At each end of a heater core, 24 flat tubes must open into a tank through one leak-tight piece. Take as datum its face towards the fins, and the middle of its length. The tubes are 26 x 1.5 mm with 0.6 mm corners, at 6.5 mm pitch, and end 3.7 mm past the datum. The tank's skirt measures 32.5 x 158.5 mm outside, with 5.25 mm corners and a 1.2 mm radius at its foot; it has dents 0.5 mm deep, 60 mm either side of the middle, at full depth from 5 mm above the datum. Side plates lie against the piece's ends, 161 mm apart. All joints are furnace-brazed, with gaps of 0.1 mm at most, and must hold 2 bar. Tubes may arrive some tenths out of place. Quantity: 60,000 a year.

The piece is a shallow tray, 35 x 161 mm with a rim 6 mm high, drawn from 1.2 mm 3003 brazing sheet and restruck so that the tank has 0.05 mm a side.

Twenty-four slots are lanced and drawn into collars 1.5 mm high. A 1 mm radius at each mouth catches a tube that is slightly off, and 1.7 mm of straight land remains for brazing.

The rim's straight part is 3.6 mm, three times the sheet. At 2 bar the tank pushes off with about 1,030 N; spread over 3.6 x 373 mm of joint, that is 0.8 MPa. Before brazing, the rim is staked into the tank's four dents, which holds the tank down on the floor.

The model, in FreeCAD:

```python
"""Header."""

import math

import FreeCAD as App
import Part
from FreeCAD import Vector

CORE_D = 26
TUBES, TUBE_PITCH, TUBE_H = 24, 6.5, 1.5
TUBE_R = 0.6
FIN_H = TUBE_PITCH - TUBE_H
STACK_H = TUBES * TUBE_PITCH + FIN_H
SLOTS = [(i - (TUBES - 1) / 2) * TUBE_PITCH for i in range(TUBES)]
HEADER_T, HEADER_W = 1.2, 35
GAP = 0.05  # a side, for the filler
HEADER_H, HEADER_CORNER, HEADER_R = 6, 6.5, 2.4
FERRULE_H, FERRULE_T, FUNNEL_R = 1.5, 0.7, 1  # the collar round each slot, and its lead-in
TANK_TOP = 12
STAKE_AT, STAKE_Z, STAKE_W, STAKE_DEPTH, STAKE_FLANK = 60, 5, 3, 0.5, 45
SLOT_L, SLOT_W, SLOT_R = CORE_D + 2 * GAP, TUBE_H + 2 * GAP, TUBE_R + GAP
TANK_INSET = HEADER_T + GAP
TANK_W = HEADER_W - 2 * TANK_INSET
FERRULE_TOP = HEADER_T + FERRULE_H


def upright_edges(shape):
    """The vertical edges of a box."""
    return [edge for edge in shape.Edges if edge.BoundBox.ZLength > 0.1]


def dent_outline(x, grow):
    """A dent's rectangle at x, grown on every side."""
    y0, y1 = STAKE_AT - STAKE_W / 2 - grow, STAKE_AT + STAKE_W / 2 + grow
    z0, z1 = STAKE_Z - grow, STAKE_Z + TANK_TOP + grow
    return Part.makePolygon(
        [Vector(x, y0, z0), Vector(x, y1, z0), Vector(x, y1, z1), Vector(x, y0, z1), Vector(x, y0, z0)]
    )


def dents(width):
    """The four staking dents, in two walls that are this far apart."""
    depth = STAKE_DEPTH + GAP
    flare = depth * math.tan(math.radians(STAKE_FLANK))
    x = width / 2 - STAKE_DEPTH
    dent = Part.makeLoft([dent_outline(x, 0), dent_outline(x + depth, flare)], True)
    pair = [dent, dent.mirror(Vector(0, 0, 0), Vector(0, 1, 0))]
    return pair + [shape.mirror(Vector(0, 0, 0), Vector(1, 0, 0)) for shape in pair]


def header_form(inset, top):
    """The header's tray as a solid, inset from its outer skin."""
    width, length = HEADER_W - 2 * inset, STACK_H - 2 * inset
    form = Part.makeBox(width, length, top - inset, Vector(-width / 2, -length / 2, inset))
    form = form.makeFillet(HEADER_CORNER - inset, upright_edges(form))
    bottom = [edge for edge in form.Edges if edge.BoundBox.ZMax < inset + 0.1]
    return form.makeFillet(HEADER_R - inset, bottom)


def slots(wall):
    """The tube slots as solids, grown by a wall."""
    length, width = SLOT_L + 2 * wall, SLOT_W + 2 * wall
    slot = Part.makeBox(length, width, FERRULE_TOP, Vector(-length / 2, -width / 2, 0))
    slot = slot.makeFillet(SLOT_R + wall, upright_edges(slot))
    return [slot.translated(Vector(0, y, 0)) for y in SLOTS]


def open_header():
    """The header before it is staked: each slot is lanced and drawn into a collar, whose mouth funnels the tube in."""
    header = (
        header_form(0, HEADER_H)
        .cut(header_form(HEADER_T, HEADER_H))
        .fuse(slots(FERRULE_T))
        .removeSplitter()
        .cut(slots(0))
    )
    underside = min(header.Faces, key=lambda face: face.CenterOfMass.z)
    mouths = [wire for wire in underside.Wires if not wire.isSame(underside.OuterWire)]
    return header.makeFillet(FUNNEL_R, [edge for mouth in mouths for edge in mouth.Edges])


# The rim is staked into the tank's dents, and holds the tank down on the floor
above_rim = Part.makeBox(
    2 * HEADER_W, 2 * STACK_H, 2 * TANK_TOP, Vector(-HEADER_W, -STACK_H, HEADER_H)
)
result = open_header().fuse(dents(TANK_W)).cut(dents(HEADER_W)).cut(above_rim).removeSplitter()
Part.show(result)
```
